The fork that tilts the pots of a tool magazine travels 71 mm down and back at 120 mm/s, and the control needs proof of both end positions from one part that moves with the fork past two fixed M12 inductive sensors of 2 mm range. It mounts on the upright end face of the fork's bar, 21 mm deep and 14 mm high; from the middle of that face, with the fork raised, the "up" sensor's axis lies 129 mm higher and 7.6 mm to the rear, and the "down" sensor's 59 mm higher and 21.4 mm to the front. The cylinder's side stands 1.5 mm inboard of the end face and the sensors' faces 3.9 mm outboard, each sensor may be on only at its own end of the stroke, chips and coolant mist are about, and 400 are needed a year.

Both sensors look at the same plane, so one flat flag serves them. I cut it by laser from 3 mm S235, which an inductive sensor sees well, and zinc-plate it. In the 5.4 mm between cylinder and sensors, this thickness leaves 1.5 mm on one side and a sensing gap of 0.9 mm on the other.

A 22 mm wide stem rises from the fork's bar and carries two vanes, each 12 mm high. The rear vane's upper edge stands 1 mm above the "up" sensor's axis when the fork is raised, so the signal goes as soon as the fork leaves. The front vane's lower edge starts 129 mm above the bar's middle and ends 1 mm below the "down" sensor's axis after 71 mm of travel.

The stem passes 4.4 mm beside the "down" sensor's body, so it can't switch it on the way. Two 5.5 mm holes, 10 mm apart, take M5 screws and keep the flag upright once they are tight. Until then their play lets it lean by up to 2.9°, which is about 6 mm at the vanes, so the fitter first sets its lower edge level with the bar's underside.

CAD program (CadQuery, mm):

```python
"""Tilt flag, with the fork raised. x runs outboard, y to the rear and z up; the middle of the bar's end face lies at (39, 33.4, -190)."""

import cadquery as cq

POT_LEVER = 35
DISC_FRONT = 89
WEAR_T = 6
END_PLAY = 0.1
PLATE_T = 12
PLATE_BACK = DISC_FRONT - END_PLAY - WEAR_T
PLATE_FRONT = PLATE_BACK - PLATE_T
CYLINDER_W = 75
CYLINDER_Y = PLATE_FRONT - CYLINDER_W / 2
FORK_PLAY_OVER = 1
TILT_STROKE = 2 * POT_LEVER + FORK_PLAY_OVER
FORK_TOP = -183
FORK_BAR = 39
UP_SENSOR_YZ = (41, -61)
DOWN_SENSOR_YZ = (12, -131)
TILT_VANE, VANE_LEAD = 12, 1  # a vane's edge passes its sensor's axis so far before the stroke ends
SENSOR_SHEET = 3

TILT_FLAG_SCREWS = [(CYLINDER_Y + y, FORK_TOP - 7) for y in (-5, 5)]

front, back, low = CYLINDER_Y - 11, CYLINDER_Y + 11, FORK_TOP - 14
up_tip, up_edge, neck = UP_SENSOR_YZ[0] + 9, UP_SENSOR_YZ[1] + VANE_LEAD, UP_SENSOR_YZ[0] - 11
down_tip, down_edge = DOWN_SENSOR_YZ[0] - 9, DOWN_SENSOR_YZ[1] + TILT_STROKE - VANE_LEAD

flag = (
    cq.Workplane("YZ")
    .workplane(offset=FORK_BAR)
    .polyline([
        (front, low), (back, low),
        (back, up_edge - TILT_VANE), (up_tip, up_edge - TILT_VANE), (up_tip, up_edge), (neck, up_edge),
        (neck, down_edge + TILT_VANE), (down_tip, down_edge + TILT_VANE), (down_tip, down_edge), (front, down_edge),
    ])
    .close()
    .extrude(SENSOR_SHEET)
    .edges("|X")
    .fillet(2)
    .faces(">X")
    .workplane(origin=(0, 0, 0))
    .pushPoints(TILT_FLAG_SCREWS)
    .hole(5.5)
)

result = flag
```
